- Carries the thrust of a ball screw's nut up to the plate on top of a lifting column.
- Datum: upper face of the nut's flange, on the screw's axis.
- Nut: body 50 mm across, standing 78 mm above the flange. Six M8 screws come up through the flange on a 65 mm circle, at −22.5, 22.5, 67.5, 157.5, 202.5 and 247.5°.
- Top plate: underside at 748 mm, with six 9 mm holes in the same pattern.
- The 32 mm screw rises inside, up to 613 mm with the column down.
- Around it: a column 177.8 mm square inside.
- Thrust: 2.3 kN steady, 11 kN peak. The ends must not tilt the nut.
- Quantity: 150 a year.

The part must surround the screw and offer threads at both ends on a 65 mm circle. A thick-walled tube does this without welded flanges. I choose 6061-T6, 82.55 mm outside with a 19.05 mm wall. The M8 threads then lie within the wall, with 4.8 mm of metal outside them, and the 44.45 mm bore clears the screw by 6 mm all round.

The lower end is bored to 50.04 mm, 80 mm deep, to centre on the nut's body. About 3.5 mm of metal remains between this bore and the threads. At that section, less the six holes, some 3,080 mm² carry the 11 kN peak: 3.6 MPa.

Both ends are faced square on the lathe, because a tilted end would load the nut sideways. The upper end has no spigot. It finds its place within the plate's 9 mm holes before the screws are tightened.

The part in build123d (millimetres):

```python
"""Push tube, with the column down. z = 0 is the floor, 597 mm below the datum on the nut's flange."""

import math
from collections import namedtuple
from build123d import *

SLAB = 19.05
PITCH = {3: 0.5, 4: 0.7, 5: 0.8, 6: 1, 8: 1.25, 10: 1.5, 12: 1.75, 14: 2, 16: 2, 22: 1.5}
DECK_Z = 150
MAST_Z = (DECK_Z + SLAB, 1050)
BUFFER_HEIGHT = 30
COLUMN_Z = (MAST_Z[0] + BUFFER_HEIGHT, 1345)
PUSH_TUBE = (82.55, 19.05)
NUT_Z = 585
NUT_BODY = 50
NUT_LENGTH = 90
NUT_FLANGE = 12
NUT_CIRCLE = 65
NUT_TURN, NUT_ANGLES = 22.5, (-45, 0, 45, 135, 180, 225)  # DIN 69051 flange, turned so that its grease port points along -X
Z = Vector(0, 0, 1)


def polar(r, angle, z=0.0):
    return Vector(r * math.cos(math.radians(angle)), r * math.sin(math.radians(angle)), z)


def frame(origin, z=Z, x=None):
    return Plane(origin=origin, z_dir=z, x_dir=x).location


def outline(points, plane=Plane.XY):
    """A sketch through (u, v); a third number rounds that corner, or chamfers it if negative."""
    stops = []
    for before, (u, v, *size), after in zip(points[-1:] + points[:-1], points, points[1:] + points[:1]):
        here = Vector(u, v)
        if not size or not size[0]:
            stops.append([here])
            continue
        a, b = ((Vector(*p[:2]) - here).normalized() for p in (before, after))
        half = math.radians(a.get_angle(b)) / 2
        back = -size[0] if size[0] < 0 else size[0] / math.tan(half)
        middle = [] if size[0] < 0 else [here + (a + b).normalized() * size[0] * (1 / math.sin(half) - 1)]
        stops.append([here + a * back, *middle, here + b * back])
    edges = []
    for stop, following in zip(stops, stops[1:] + stops[:1]):
        if len(stop) > 1:
            edges.append(Edge.make_three_point_arc(*stop) if len(stop) == 3 else Edge.make_line(*stop))
        if (following[0] - stop[-1]).length > 1e-6:
            edges.append(Edge.make_line(stop[-1], following[0]))
    face = Face(Wire(edges))
    return Sketch([plane * (face if face.normal_at().Z > 0 else -face)])


def turn(points, mode=Mode.ADD):
    revolve(outline(points, Plane.XZ), Axis.Z, mode=mode)


Hole = namedtuple("Hole", "at along d depth tap thread pitch sink kind", defaults=(0, 0, 0, 0, "drill"))


def plain(places, along, d, depth, **words):
    return [Hole(Vector(p), Vector(along), d, depth, **words) for p in places]


def tapped(places, along, size, thread, pitch=None):
    pitch = pitch or PITCH[size]
    return plain(places, along, round(size - pitch + 0.001, 1), thread + 2 * pitch, tap=size, thread=thread, pitch=pitch)


def drill(p, holes):
    """Drills, taps and reams. The piece keeps its list of holes and its shape before them."""
    blank, cutters = p.part, []
    for h in holes:
        point = 0 if h.kind == "flat" else h.d / 2 / math.tan(math.radians(59))
        mouth = [(h.sink / 2 + 0.2, -0.2), (h.d / 2, (h.sink - h.d) / 2)] if h.sink else [(h.tap / 2, -0.2), (h.tap / 2, h.thread), (h.d / 2, h.thread)] if h.tap else [(h.d / 2, -0.2)]
        section = outline([(0, -0.2), *mouth, (h.d / 2, h.depth), (0, h.depth + point)], Plane.XZ).face()
        cutters.append(frame(h.at, h.along) * Rot(0, 0, 30) * Solid.revolve(section, 360, Axis.Z))
    add(cutters, mode=Mode.SUBTRACT)
    p.part.blank, p.part.holes = blank, holes


NUT_BOLTS = lambda z: [polar(NUT_CIRCLE / 2, a + NUT_TURN, z) for a in NUT_ANGLES]

(low, high), r = (NUT_Z + NUT_FLANGE, COLUMN_Z[1]), PUSH_TUBE[0] / 2
bore, pilot, deep = r - PUSH_TUBE[1], NUT_BODY / 2 + 0.02, NUT_Z + NUT_LENGTH + 2
with BuildPart() as p:
    turn([(pilot, low, -1), (r, low), (r, high), (bore, high), (bore, deep), (pilot, deep)])
    drill(p, tapped(NUT_BOLTS(low), Z, 8, 20) + tapped(NUT_BOLTS(high), -Z, 8, 20))

result = p.part
```
